Middle gear of a toy gearbox: it takes the drive from a small nylon pinion and passes it, slower, to a nylon output gear. Heights are from the gearbox's open rim.

- Driving pinion: 11 teeth, module 0.6, profile shift +0.25, 9.3 mm away, from z 9.3 to 12.3. The worm wheel moulded to it, 11 mm across, reaches under our gear with its top at z 9.3; the two can rise 0.2 mm.
- Output gear: 22 teeth, module 0.7, shift -0.25, 11.2 mm away, from z 12.8 to 16.9. In an overload it slides 0.4 mm down and back.
- A coil spring 8.6 mm across stands under the output gear, on the same axis, up to z 12.8.
- Our gear turns on a fixed 2.0 mm steel pin, between bosses at z 9.3 and 17.1.

The output slips at 0.15 N m at most, which puts 19.5 N on its teeth. Greased, both directions, up to about 320 rpm. 400,000 a year.

The two centre distances leave 20 teeth of module 0.6 for the wheel and 10 of module 0.7 for the pinion. Both go into one moulding, so no joint has to carry the torque between them. Both neighbours are nylon, so this one is acetal. The mould parts at the shoulder between wheel and pinion.

The wheel is 2.6 mm wide, inside its partner's 3.0, and its tips pass the spring with 0.45 mm to spare. The pinion is 4.8 mm long, so the output gear stays in mesh when it slides; 0.3 mm then remains above the wheel.

The wheel's teeth see 19.5 × 3.5/6 = 11.4 N. With all of it at the tip of one tooth, the wheel's form factor is only near 0.18, because its shift of -0.25 thins the teeth: 11.4/(2.6 × 0.6 × 0.18) = 41 MPa. The pinion's is near 0.24, over the output gear's 4.1 mm: 19.5/(4.1 × 0.7 × 0.24) = 28 MPa. Acetal yields at about 65 MPa, so both sets hold this load, which comes in an overload only. The pinion is shifted +0.25, because ten teeth would otherwise be thin at the root.

The 2.2 mm bore runs freely on the pin, with 0.2 mm of end play at each boss. If the worm wheel rises and touches our wheel, 0.2 mm is still free above, so nothing jams.

The part in FreeCAD (millimetres):

```python
"""Second gear."""

import FreeCAD as App
import Part
from FreeCAD import Vector
from math import acos, cos, degrees, pi, radians, sin, tan

LEAD_IN = 0.3
PRESSURE_ANGLE = 20
SECOND_WHEEL_TEETH = 20
SECOND_PINION_TEETH = 10
SECOND_MODULE, OUTPUT_MODULE = 0.6, 0.7  # with all play taken up, the contact ratios are still 1.14 and 1.10
SHIFT, BACKLASH, DEDENDUM, ROOT_ROUND = 0.25, 0.15, 1.3, 0.3
SECOND_GEAR_Z = (9.5, 12.1, 16.9)
GEAR_BORE = 2.2
Z = Vector(0, 0, 1)


def polar(radius, angle):
    return Vector(radius * cos(radians(angle)), radius * sin(radians(angle)), 0)


def bore(diameter, low, high):
    """A through hole along z with a lead-in at both ends."""
    radius = diameter / 2
    bottom = Part.makeCone(radius + LEAD_IN, radius, LEAD_IN, Z * low)
    middle = Part.makeCylinder(radius, high - low - 2 * LEAD_IN, Z * (low + LEAD_IN))
    top = Part.makeCone(radius, radius + LEAD_IN, LEAD_IN, Z * (high - LEAD_IN))
    return bottom.multiFuse([middle, top])


def gear_outline(module, teeth, shift=0.0, tip=None, backlash=BACKLASH, dedendum=DEDENDUM):
    """Involute teeth of 20 degrees with rounded roots, the first on +x."""
    pitch_radius, angle = module * teeth / 2, radians(PRESSURE_ANGLE)
    base, root = pitch_radius * cos(angle), pitch_radius - (dedendum - shift) * module
    tip = tip / 2 if tip else pitch_radius + (1 + shift) * module
    thickness = module * (pi / 2 + 2 * shift * tan(angle)) - backlash / 2

    def half(radius):
        roll = acos(base / max(radius, base))
        return degrees(thickness / (2 * pitch_radius) + tan(angle) - angle - tan(roll) + roll)

    foot, step = root + ROOT_ROUND * module, 360 / teeth
    start = base if base > foot + 0.05 else foot
    radii = (start, 0.55 * start + 0.45 * tip, tip)
    edges = []
    for centre in (k * step for k in range(teeth)):
        rising = [polar(r, centre - half(r)) for r in radii]
        falling = [polar(r, centre + half(r)) for r in reversed(radii)]
        if start > foot:
            edges.append(Part.makeLine(polar(foot, centre - half(start)), rising[0]))
        edges.append(Part.Arc(*rising).toShape())
        edges.append(Part.Arc(rising[-1], polar(tip, centre), falling[0]).toShape())
        edges.append(Part.Arc(*falling).toShape())
        if start > foot:
            edges.append(Part.makeLine(falling[-1], polar(foot, centre + half(start))))
        edges.append(Part.Arc(polar(foot, centre + half(start)), polar(root, centre + step / 2), polar(foot, centre + step - half(start))).toShape())
    return Part.Face(Part.Wire(edges))


low, shoulder, top = SECOND_GEAR_Z
wheel = gear_outline(SECOND_MODULE, SECOND_WHEEL_TEETH, -SHIFT).translated(Z * low).extrude(Z * (shoulder - low))
pinion = gear_outline(OUTPUT_MODULE, SECOND_PINION_TEETH, SHIFT).translated(Z * shoulder).extrude(Z * (top - shoulder))
part = wheel.fuse(pinion).removeSplitter()

result = part.cut(bore(GEAR_BORE, low, top))
Part.show(result)
```
